Two sealed 6005 bearings carry each drive wheel of a cleaning robot. They sit in one 47 mm bore, 20 mm apart face to face. Please design what keeps their outer rings apart.

A sleeve of 30 mm outside diameter turns with the axle in the same gap and sets the inner rings at 20 mm. A spring washer pushes the outer rings together with 130 N, and side forces on the tyre add about 400 N. The space is sealed and greased. It goes in by hand, after the first bearing. 600 a year.

The length is the one size that matters: 20 mm, the same as the inner sleeve, so that neither bearing is loaded sideways by a mismatch. Turning both faces square and parting off from 6061 bar does this cheaply, and in a greased, sealed bore the aluminium needs no finish.

The outside is 46.8 mm, 0.1 mm clear all round, so the ring drops in by hand yet stays centred. The 41 mm bore leaves 5.5 mm to the turning sleeve. That makes a 2.9 mm wall with about 400 mm² of section; 530 N puts only 1.3 MPa on it. The outer edges have 0.4 mm chamfers, so they start easily in the bore.

CAD program (CadQuery, mm):

```python
"""Bearing spacer."""

import cadquery as cq

BEARING_D = 47
BEARING_W = 12
BEARING_AT = (7, 39)


def sleeve(outside, inside, length):
    return (
        cq.Workplane("XY")
        .circle(outside / 2)
        .extrude(length)
        .faces("<Z or >Z")
        .chamfer(0.4)
        .cut(cq.Workplane("XY").circle(inside / 2).extrude(length))
    )


BEARING_GAP = BEARING_AT[1] - BEARING_AT[0] - BEARING_W


def make_bearing_spacer():
    return sleeve(BEARING_D - 0.2, 41, BEARING_GAP)


result = make_bearing_spacer()
```
